The encoder at the back of a servo motor needs a lid that also carries two connections on its top. Distances run rearward from the lid's joint; heights are from the shaft axis.

- Motor neck: 65 mm wide, from 32.5 mm below to 44 mm above the axis, narrowing above 24 mm to 53 mm at the top. M3 threads on a 53 mm square; a flat gasket lies between.
- Two connections, side by side on top at 43.2 mm height, 14 mm either side of the middle and 13.7 mm back. Each needs a 12 mm opening and four M3 threads on a 17 mm square.
- Inside: a 56 mm round board with its rear face at 18.5 mm, and loose leads behind it.
- It may reach 29.2 mm back.
- IP67, so no screw hole may open into the inside. Screws are driven from the rear.
- 10,000 a year.

IP67 and eight threaded holes in a thin roof pull against each other. An M3 hole with 6 mm of thread is deeper than the 4.5 mm roof. The outer holes run into the metal round the cover screws. The inner ones get two ribs beneath the roof, 7 mm wide, so all eight stay blind.

The cover is a die casting in A380. Side walls are 3 mm and the end wall 2.5 mm. It is 29 mm long, which leaves 8 mm between the board and the end wall for the leads.

Four ears, 3 mm thick, take the cover screws. Behind them the body is scalloped to a 4 mm radius, so a driver reaches the heads straight from the rear and the screws stay short.

Only the joint face and the top pad are milled, since both carry gaskets. The ports are drilled and tapped from above. The rest is painted as cast.

The model, in build123d:

```python
"""Encoder cover.

The joint face is z = 0 and the shaft axis y = 0, with y up. z runs forward, so the cover lies at negative z.
Stations (Z_...) are measured from the face of the motor's front flange, and are negative to the rear.
"""

import functools
import math
from build123d import *

FLANGE_T = 13
STOCK = 0.5
DRAFT = 1
CAST_R = 0.8
FRAME_L = 120
Z_FRAME = -FLANGE_T
Z_REAR = Z_FRAME - FRAME_L
NECK_END = 53
Z_NECK = Z_REAR - NECK_END
GASKET_GAP = 0.8
COVER_HALF, COVER_TOP, COVER_PAD_HALF, COVER_SHOULDER, COVER_CORNER = 32.5, 44, 26.5, 24, 6
COVER_L, COVER_WALL, COVER_END_WALL, COVER_EAR_T, COVER_PAD_Y, COVER_PAD_T = 29, 3, 2.5, 3, 43.2, 4.5
COVER_SCREW_AT, SCALLOP_R = 26.5, 4
PORT_AT = 14
Z_PORT = -200.5
PORT_D = 12
PORT_PITCH = 17
PORT_RIB_W, PORT_RIB_Y, PORT_DEPTH, PORT_THREAD = 7, 33.5, 10.5, 6  # ribs keep the inner screws' holes blind
Z_COVER = Z_NECK - GASKET_GAP
M3_CLEAR = 3.4
PITCH = {2.2: 0.8, 3: 0.5, 4: 0.7, 5: 0.8, 6: 1}
DOWN = (Align.CENTER, Align.CENTER, Align.MAX)


def grid(across, along):
    return [(i * across / 2, j * along / 2) for i, j in ((-1, -1), (1, -1), (1, 1), (-1, 1))]


def lean(length, draft):
    return length * math.tan(math.radians(draft))


def top_face(y, z=0):
    """A plane that looks up; its own y runs to the rear."""
    return Plane((0, y, z), x_dir=(1, 0, 0), z_dir=(0, 1, 0))


def lathe_face(*points):
    """Half a section through the axis, from (radius, z) corners."""
    with BuildSketch(Plane.XZ) as section:
        with BuildLine():
            Polyline(*points, close=True)
        make_face()
    return section.sketch


def drafted(sketch, start, end, angle=DRAFT, tip=0):
    """The sketch drawn from one height to another, narrowing on its way; tip is the radius round its far end."""
    root = Plane((0, 0, start), z_dir=(0, 0, end - start))
    prisms = [Solid.extrude(face.moved(Location((0, 0, start))), (0, 0, end - start)) for face in sketch.faces()]
    prisms = [prism.draft([f for f in prism.faces() if abs(f.normal_at().Z) < 0.5], root, angle) for prism in prisms]
    return Part() + [prism.fillet(tip, prism.faces().sort_by(Axis(root.origin, root.z_dir))[-1].edges()) if tip else prism for prism in prisms]


def slab(x0, x1, y0, y1, angle=0, corner=0):
    with BuildSketch() as bar:
        with Locations(Location((0, 0), angle) * Location(((x0 + x1) / 2, (y0 + y1) / 2))):
            RectangleRounded(x1 - x0, y1 - y0, corner) if corner else Rectangle(x1 - x0, y1 - y0)
    return bar.sketch


def drill_depth(m, thread):
    return thread + 2 * PITCH[m]


@functools.cache
def tapped_hole(m, thread, depth=None, cone=20):
    """A blind tapped hole that runs down from z = 0, with the tap drill's point."""
    core, depth = (m - PITCH[m]) / 2, depth or drill_depth(m, thread)
    with BuildPart() as hole:
        revolve(lathe_face((0, 0), (m / 2, 0), (m / 2, -thread), (core, -thread), (core, -depth), (0, -depth - lean(core, cone))), Axis.Z)
    return hole.part


def cover_screws():
    return grid(2 * COVER_SCREW_AT, 2 * COVER_SCREW_AT)


def neck_outline():
    """The joint face of rear housing and encoder cover."""
    right = [(COVER_HALF, -COVER_HALF), (COVER_HALF, COVER_SHOULDER), (COVER_PAD_HALF, COVER_TOP)]
    with BuildSketch() as outline:
        Polygon(*right, *[(-x, y) for x, y in right[::-1]], align=None)
        fillet(outline.vertices().group_by(Axis.Y)[0], COVER_CORNER)
        fillet(outline.vertices().group_by(Axis.Y)[-1], 2)
    return outline.sketch


def cover_outline():
    """The cover behind its ears: scalloped, so that a driver reaches the four screws."""
    with BuildSketch() as outline:
        with Locations((0, (COVER_TOP - COVER_HALF) / 2)):
            Rectangle(2 * COVER_PAD_HALF, COVER_TOP + COVER_HALF)
        Rectangle(2 * COVER_HALF, 2 * (COVER_SCREW_AT - SCALLOP_R))
        with Locations(*cover_screws()):
            Circle(SCALLOP_R, mode=Mode.SUBTRACT)
        with Locations((-COVER_SCREW_AT, -COVER_SCREW_AT), (COVER_SCREW_AT, -COVER_SCREW_AT)):
            Rectangle(2 * SCALLOP_R, COVER_HALF, align=(Align.CENTER, Align.MAX), mode=Mode.SUBTRACT)
        corners = [v for v in outline.vertices() if abs(v.X) == COVER_HALF or v.Y in (COVER_TOP, -COVER_HALF) or v.Y > COVER_SCREW_AT + SCALLOP_R / 2]
        fillet(corners, 2)
    return outline.sketch


def encoder_room(boss=SCALLOP_R + COVER_WALL):
    """The room in neck and cover; boss is the metal round each cover screw."""
    inside, roof = COVER_HALF - COVER_WALL, COVER_PAD_Y - COVER_PAD_T
    with BuildSketch() as room:
        with Locations((0, (roof - inside) / 2)):
            Rectangle(2 * inside, roof + inside)
        with GridLocations(4 * COVER_SCREW_AT, 4 * COVER_SCREW_AT, 2, 2):
            RectangleRounded(2 * (COVER_SCREW_AT + boss), 2 * (COVER_SCREW_AT + boss), boss, mode=Mode.SUBTRACT)
        fillet([v for v in room.vertices() if abs(v.X) > inside - 0.1 or v.Y < 0.1 - inside or v.Y > roof - 0.1], 1.5)
    return room.sketch


def cover_core():
    return drafted(encoder_room(), STOCK, COVER_END_WALL - COVER_L, 1.5, CAST_R)


@functools.cache
def cover_casting():
    with BuildPart() as casting:
        add(drafted(neck_outline(), STOCK, -COVER_EAR_T))
        add(drafted(cover_outline(), STOCK, -COVER_L, tip=1.2))
        add(cover_core(), mode=Mode.SUBTRACT)
        for x in (PORT_AT - PORT_PITCH / 2, PORT_PITCH / 2 - PORT_AT):
            add(drafted(slab(x - PORT_RIB_W / 2, x + PORT_RIB_W / 2, PORT_RIB_Y, COVER_PAD_Y - 1, corner=2), COVER_END_WALL - COVER_L, STOCK, 1.5))
    return casting.part


pad = top_face(COVER_PAD_Y, Z_PORT - Z_COVER)
with BuildPart() as cover:
    add(cover_casting())
    split(bisect_by=Plane.XY, keep=Keep.BOTTOM)
    split(bisect_by=pad, keep=Keep.BOTTOM)
    with Locations(*cover_screws()):
        Cylinder(M3_CLEAR / 2, COVER_EAR_T, align=DOWN, mode=Mode.SUBTRACT)
    for x in (-PORT_AT, PORT_AT):
        with Locations(pad * Location((x, 0))):
            Cylinder(PORT_D / 2, PORT_DEPTH, align=DOWN, mode=Mode.SUBTRACT)
            with GridLocations(PORT_PITCH, PORT_PITCH, 2, 2):
                add(tapped_hole(3, PORT_THREAD), mode=Mode.SUBTRACT)

result = cover.part
```
